The motor of a monorail carrier plugs into a socket on the end wall of a sheet-steel box. The wall is thin, and fitters pull hard on the plug. Design a facing that backs the wall under the socket.

- Wall: 1.5 mm steel, 210 mm high and 104 mm deep. The box's bend takes the first 3 mm of the depth, and the lid's skirt covers everything beyond 89 mm.
- The socket's centre is 48 mm from the box's back and at mid-height.
- The socket's body passes through an opening of 35 x 65 mm, and its flange has four M4 screws on a rectangle of 32 x 83 mm.
- It stays visible, indoors, and gets handled.
- 120 a year.

Pulling on the plug bends the wall round the socket, so the facing should spread that pull over as much of the wall as it can. The free strip between bend and lid skirt is 86 mm deep. At 76 mm the panel fills most of it, centred on the socket, and leaves 3 mm to the lid. At 180 mm high it stops 15 mm short of both ends of the wall.

It is 2 mm aluminium sheet, more than the wall's own thickness. The socket's screws clamp flange, panel and wall together, which holds the panel in place. But with those screws alone it would spread only a push: it lies outside the wall, and when the plug is pulled, the wall would bow out and away from the panel's edges, which would then carry nothing. So four 4 mm blind rivets tie the panel's corners to the wall, set from outside through 3.5 mm of sheet. Their 4.1 mm holes lie on a rectangle of 60 mm in depth by 164 mm in height round the socket's centre, 8 mm from the panel's edges. The box's designer is asked for the same four holes in the wall. The panel has the same 35 x 65 opening as the wall, and four 4.5 mm holes for the socket's screws.

Everything is in one flat outline, so laser cutting makes it in a single step. Corners of 5 mm radius and tumbled edges are kind to hands, and anodising keeps the bare metal clean without paint that would chip under the flange.

The part in FreeCAD (millimetres):

```python
"""Socket panel. The origin is the socket's centre on the wall's outer face; x runs along the box's depth, y up, z outward."""

import FreeCAD as App
import Part
from FreeCAD import Vector

CLEAR = {3: 3.4, 4: 4.5, 5: 5.5, 6: 6.6, 8: 9, 10: 11, 12: 13.5}


def corners(x, y):
    return [(i * x, j * y) for i, j in ((-1, -1), (1, -1), (1, 1), (-1, 1))]


PANEL = (76, 180, 2, 5)  # w, h, t, r
SOCKET_CUTOUT, SOCKET_SCREWS = (35, 65, 3), corners(16, 41.5)  # Han 10 B bulkhead housing
RIVETS, RIVET_HOLE = corners(30, 82), 4.1  # 4 mm blind rivets tie the corners to the wall, which needs the same holes


def rounded_plate(w, h, t, r):
    plate = Part.makeBox(w, h, t, Vector(-w / 2, -h / 2, 0))
    return plate.makeFillet(r, [e for e in plate.Edges if e.BoundBox.ZLength > t / 2])


def holes(shape, spots, d):
    """Cuts holes right through the panel."""
    t = PANEL[2]
    return shape.cut([Part.makeCylinder(d / 2, t + 2, Vector(x, y, -1)) for x, y in spots])


w, h, t, r = PANEL
panel = rounded_plate(w, h, t, r)

cutout_w, cutout_h, cutout_r = SOCKET_CUTOUT
cutout = rounded_plate(cutout_w, cutout_h, t + 2, cutout_r)
panel = panel.cut(cutout.translated(Vector(0, 0, -1)))

panel = holes(panel, SOCKET_SCREWS, CLEAR[4])
panel = holes(panel, RIVETS, RIVET_HOLE)

result = panel
Part.show(result)
```
